- The axle on which a drone's motor cradle tilts by 30° either way.
- Datum: the outer face of the outer cradle cheek; distances run inward along the axis.
- It passes through both cheeks, two bearings and a sleeve, with bores of 12 to 12.2 mm. The cheeks are of aluminium 6061-T6, and for the last 1.5 mm before their outer faces their bores are 14 mm. The far cheek's outer face is at 97.2 mm.
- Cheek middles are 87.6 mm apart and bearing middles 70 mm.
- The whole stack must be clamped together by an M10 lock nut at the far face.
- Worst load: 440 N of thrust shared by the cheeks, plus a rocking moment of 57 N m across the axis.
- It goes in from the outer side, where only a key can hold it.
- Rain, spray residue and washing reach it.
- Yearly need: 4,000.

The axle works as a bolt and as a bearing seat at once. Its body is 11.97 mm, a close sliding fit in the 12 mm bores. An 18 mm head, only 3 mm high, bears on the outer cheek.

The cheek at which the moment adds to the thrust loads it with 57,000 / 87.6 + 220 = 871 N, 8.8 mm outside a bearing. That bends it with 7.7 N m. With the 6 mm hole that runs in from the head, the section modulus is 158 mm³, so the bending stress is 49 MPa.

The full diameter stops 3.5 mm short of the far cheek's outer face. The nut therefore pulls on the stack and never lands on the shaft's own step. A short taper there leads the shaft into the bearings.

Straight on the cheek, the nut has too small a seat. The nut is 16 mm across flats and the cheek's bore there is 14 mm, which leaves a ring at most 1 mm wide. A standard nut's bearing face may be only 14.6 mm across: that is 13.5 mm², and a clamping force of just 5 kN then presses with 370 MPa on aluminium that yields at about 276. So a thick stainless washer of 10.5 x 25 x 4 mm lies under the nut. It bears on 337 mm², where the same force presses with only 15 MPa. The threaded end runs 17 mm beyond the cheek: 4 for the washer, 12 for the nut and 1 for the chamfer.

A 6 mm hexagon socket, broached into the hole, takes the key. 303 stainless resists the wet and cuts cleanly. The rest is turned from bar.

The model, in build123d:

```python
"""Tilt shaft. z = 0 is the outer cheek's outer face; z points outward, so the brief's inward distances are negative here."""

import math
from collections import namedtuple
from build123d import *

HEX_DEPTH = 6
CHEEK_X = 39.05
CHEEK_T = 9.53
PITCH = {3: 0.5, 4: 0.7, 5: 0.8, 6: 1, 8: 1.25, 10: 1.5, 12: 1.5}  # M12 is a fine thread
CUT = Mode.SUBTRACT
ASIDE = Mode.PRIVATE
X, Y, Z = Vector(1, 0, 0), Vector(0, 1, 0), Vector(0, 0, 1)


def tan(degrees):
    return math.tan(math.radians(degrees))


def polar(r, degrees):
    return r * math.cos(math.radians(degrees)), r * math.sin(math.radians(degrees))


def ring(r, count, start=0):
    return [polar(r, start + 360 * k / count) for k in range(count)]


def point(frame, x, y, z):
    return (frame * Pos(x, y, z)).position


def way(frame, v):
    return point(frame, *v) - frame.position


def sketch(points, axis="z", at=0, inset=0, frame=Location()):
    """A face across an axis, through corners (a, b) or (a, b, radius), drawn in by inset."""
    flat = [Vector(p[0], p[1]) for p in points]
    sense = math.copysign(1, sum(a.cross(b).Z for a, b in zip(flat, flat[1:] + flat[:1])))
    lift = {"x": lambda v: Vector(at, v.X, v.Y), "y": lambda v: Vector(v.X, at, v.Y), "z": lambda v: Vector(v.X, v.Y, at)}[axis]
    corners = []
    for k, p in enumerate(flat):
        a, b = (p - flat[k - 1]).normalized(), (flat[(k + 1) % len(flat)] - p).normalized()
        p = p + (Z.cross(a) + Z.cross(b)) * (sense * inset / (1 + a.dot(b)))
        turn = math.atan2(a.cross(b).Z, a.dot(b))
        if len(points[k]) > 2 and points[k][2]:
            r = max(points[k][2] - inset * sense * math.copysign(1, turn), 0.3)
            reach = r * math.tan(abs(turn) / 2)
            corners.append([p - a * reach, p + (b - a).normalized() * (r / math.cos(turn / 2) - r), p + b * reach])
        else:
            corners.append([p])
    edges = []
    for here, there in zip(corners, corners[1:] + corners[:1]):
        if len(here) == 3:
            edges.append(Edge.make_three_point_arc(*map(lift, here)))
        if (here[-1] - there[0]).length > 1e-5:
            edges.append(Edge.make_line(lift(here[-1]), lift(there[0])))
    return frame * Face(Wire(edges))


def pad(points, axis, start, end, draft=0, inset=0, frame=Location(), mode=Mode.ADD):
    """Extrudes an outline along an axis from start to end, leaning in by the draft."""
    face = sketch(points, axis, start, inset, frame)
    if draft:
        return loft([face, sketch(points, axis, end, inset + abs(end - start) * tan(draft), frame)], ruled=True, mode=mode)
    return extrude(face, amount=abs(end - start), dir=way(frame, {"x": X, "y": Y, "z": Z}[axis] * (end - start)), mode=mode)


def turned(profile, frame=Location(), mode=Mode.ADD):
    """Revolves an outline of (radius, height) about the frame's z."""
    return revolve(sketch(profile, "y", frame=frame), Axis(frame.position, way(frame, Z)), mode=mode)


Bore = namedtuple("Bore", "at along d depth kind lead", defaults=["clear", 0])  # kind: clear, pilot, tap, ream or spot (flat bottom); lead: the chamfer at its mouth


def bore_solid(b):
    """A tapped hole stands at its major diameter, over the tap drill's run-out and point."""
    r, core = b.d / 2, (b.d - PITCH[b.d]) / 2 if b.kind == "tap" else b.d / 2
    run_out = [(core, b.depth), (core, b.depth + 2 * PITCH[b.d])] if b.kind == "tap" else []
    tip = (run_out[-1][1] if run_out else b.depth) + (0 if b.kind == "spot" else 0.6 * core)
    mouth = [(r + b.lead, 0), (r, b.lead)] if b.lead else [(r, 0)]
    return turned([(0, 0), *mouth, (r, b.depth), *run_out, (0, tip)], Plane(b.at, z_dir=b.along).location, ASIDE)


def drill(bores):
    if bores:
        add([bore_solid(b) for b in bores], mode=CUT)


LINK_X = -CHEEK_X - CHEEK_T
TILT_SHAFT = [(0, 3), (8.5, 3), (9, 2.5), (9, 0), (5.985, 0), (5.985, 2 * LINK_X + 3.5), (5.5, 2 * LINK_X + 3), (5, 2 * LINK_X + 3), (5, 2 * LINK_X - 16), (4, 2 * LINK_X - 17), (0, 2 * LINK_X - 17)]  # its end takes a washer of 4 under the nut
TILT_HEX, TILT_BORE = 6, 45


def hexagon(across_flats):
    return ring(across_flats / math.sqrt(3), 6)


profile = TILT_SHAFT
flats = TILT_HEX
depth = TILT_BORE
bores = ()

top = profile[0][1]
with BuildPart() as pin:
    turned(profile)
    drill([Bore((0, 0, top), -Z, flats, depth), *bores])
    pad(hexagon(flats + 0.1), "z", top, top - HEX_DEPTH, mode=CUT)

result = pin.part
```
